- The plate carries a servo motor's type, serial number and electrical ratings for the motor's whole life.
- It goes on the flat top of the painted aluminium housing. The flat is 39 mm wide and free for 114 mm, from the front joint to a connector's foot.
- The housing gets hot in service and is wiped down; dust and water jets reach it.
- Nothing may pierce the housing, which is sealed.
- About ten lines of text must be readable at arm's length.
- 1,200 a year, each with its own serial number.

The housing may not be pierced, which rules out through rivets. Short drive screws in blind holes would stay within the wall, which is at least 5 mm thick under the flat, but every housing would need those holes drilled. A self-adhesive label of metallised PET film needs no holes and can be printed singly with its serial number.

It measures 51 x 33 mm. Ten lines then have about 3 mm each, and 3 mm of flat stays free along each side, so no edge hangs over the platform's rounded corners. At 0.2 mm it lies close to the surface. The corners have a 2 mm radius, because a sharp corner is where wiping starts to lift a label. A steel-rule die cuts the plain outline.

CAD program (FreeCAD, mm):

```python
"""Rating plate."""

import FreeCAD as App
import Part
from FreeCAD import Vector

PLATE_L = 51
PLATE_W = 33
PLATE_T = 0.2
PLATE_R = 2

plate = Part.makeBox(PLATE_L, PLATE_W, PLATE_T, Vector(-PLATE_L / 2, -PLATE_W / 2, 0))
corners = [
    e
    for e in plate.Edges
    if abs(e.Vertexes[0].Z - e.Vertexes[-1].Z) > PLATE_T / 2
]
plate = plate.makeFillet(PLATE_R, corners)

result = plate
Part.show(result)
```
